Design the anchor that holds an air bellows' inlet sleeve on a 2 mm neoprene strip.

Datum: top of the cloth, z up, x toward the wrist, x 0 at the middle of the bellows' first neck.

- Neck: 10 mm across ahead of x 0 and stepped down to 8.8 mm behind it, axis at z 12. It needs support from below at x 0.
- The sleeve is pressed on from above and must hold. Its legs are 15 mm apart inside. Claws at their feet reach in to y ±6.8, from z 0 to 1.6 and x 0 to 19.
- Higher up, two ledges in the sleeve (y 6.1 to 7.5 on each side, z 3.1 to 4.5) end at x 19. They must rest on this part so that the sleeve can't tip.
- The sleeve pushes toward the wrist with 21 N at each bend, and this part must stop it.
- A cord crosses behind, with its near side at x 22.5. In front, stay behind x -4.
- Damp skin below. 100,000 a year.

I make this a plate, 25 x 14.8 x 3 mm, injection-moulded in ABS. It is sewn down like a button through twelve 1.4 mm holes in three groups of four, which spreads the thrust over the strip's length. The holes have a lead-in on top for the needle.

A pocket along each side, 0.7 mm deep and 1.7 mm high, takes the sleeve's claws with 0.1 mm of play. The top at z 3 lies 0.1 mm under the ledges, so they seat at once when the sleeve tries to tip.

Two heels at x 19.1 stop the ledges. Each is 2 mm long and 1.3 mm wide, and rises 1.8 mm above the plate. With 10.5 N on each, 0.8 mm above the plate, the bending stress is 8.4 / 0.87 = 10 MPa. Their front top edges are chamfered to guide the sleeve down.

At x 0 a cradle rises from the plate, hollowed to a radius of 5.05 mm for the neck. The neck's 10 mm part rests on the front 1.5 mm of it.

The part in build123d (millimetres):

```python
"""Long saddle."""

import math
from functools import cache
from build123d import *

FROM_BASE = (Align.CENTER, Align.CENTER, Align.MIN)
DRAFT = 1  # degrees
AXIS = 12  # bellows axis above the cloth
FOOT_W = 6
NECK_D = 10
SEAT_D = NECK_D + 0.1
SADDLE_W, SADDLE_H, CRADLE_L, CRADLE_W, NEEDLE_D, NEEDLE_X, NEEDLE_Y = 14.8, 3, 3, 6, 1.4, 1.4, 4.8
CLAW_W, CLAW_H, CLAW_REACH, CLAW_PLAY = 3, 1.6, 0.6, 0.1
SLEEVE_CLAW = 19
SLEEVE_TACKS = (0, 9.5, 19)
LEDGE_W = 1.3
HEEL_L = 2
HEEL_H = 1.8


def outline(points):
    with BuildSketch() as sketch:
        with BuildLine():
            Polyline(*points, close=True)
        make_face()
    return sketch.face()


def turned(points, axis=Axis.X):
    """A solid of revolution from (along, radius) points."""
    with BuildPart() as part:
        with BuildSketch(Plane.XY if axis == Axis.X else Plane.XZ):
            add(outline(points if axis == Axis.X else [(r, z) for z, r in points]))
        revolve(axis=axis)
    return part.part


def pilot(d, mouth, bottom):
    """A needle hole on the z axis, with a lead-in at its mouth and a slight taper."""
    lead = mouth + math.copysign(0.4, bottom - mouth)
    return turned([(mouth, 0), (mouth, d / 2 + 0.4), (lead, d / 2), (bottom, d / 2 - abs(bottom - lead) * math.tan(math.radians(0.3))), (bottom, 0)], Axis.Z)


ON_AXIS = Pos(0, 0, AXIS)


@cache
def make_saddle(tacks=(0,), claw=(-CLAW_W / 2, CLAW_W / 2)):
    """Four needle holes at each of the tacks, a pocket for a claw in either side, and a cradle for the bellows."""
    with BuildPart() as saddle:
        with BuildSketch():
            with Locations((tacks[-1] / 2, 0)):
                RectangleRounded(tacks[-1] + FOOT_W, SADDLE_W, 0.8)
        extrude(amount=SADDLE_H)
        chamfer(saddle.faces().sort_by(Axis.Z)[-1].edges(), 0.4)
        with BuildSketch(Plane.XY.offset(SADDLE_H)):
            RectangleRounded(CRADLE_L, CRADLE_W, 0.8)
        extrude(amount=AXIS - SADDLE_H, taper=DRAFT)
        with Locations(ON_AXIS):
            Cylinder(SEAT_D / 2, FOOT_W, rotation=(0, 90, 0), mode=Mode.SUBTRACT)
        with Locations(*[(sum(claw) / 2, side * SADDLE_W / 2) for side in (-1, 1)]):
            Box(claw[1] - claw[0] + 2 * CLAW_PLAY, 2 * (CLAW_REACH + CLAW_PLAY), CLAW_H + CLAW_PLAY, align=FROM_BASE, mode=Mode.SUBTRACT)
        add([Pos(x + end * NEEDLE_X, side * NEEDLE_Y) * pilot(NEEDLE_D, SADDLE_H, 0) for x in tacks for end in (-1, 1) for side in (-1, 1)], mode=Mode.SUBTRACT)
    return saddle.part


@cache
def make_long_saddle():
    """Two heels on its tail take the bellows' thrust from the inlet sleeve."""
    root = CLAW_H + CLAW_PLAY
    with BuildPart() as saddle:
        with BuildSketch(Plane.XY.offset(root)):
            with Locations(*[(SLEEVE_CLAW + CLAW_PLAY, side * (SADDLE_W - LEDGE_W) / 2) for side in (-1, 1)]):
                Rectangle(HEEL_L, LEDGE_W, align=(Align.MIN, Align.CENTER))
        extrude(amount=SADDLE_H + HEEL_H - root)
        chamfer(saddle.edges().group_by(Axis.Z)[-1].group_by(Axis.X)[0], 0.5)
        add(make_saddle(SLEEVE_TACKS, (0, SLEEVE_CLAW)))
    return saddle.part


result = make_long_saddle()
```
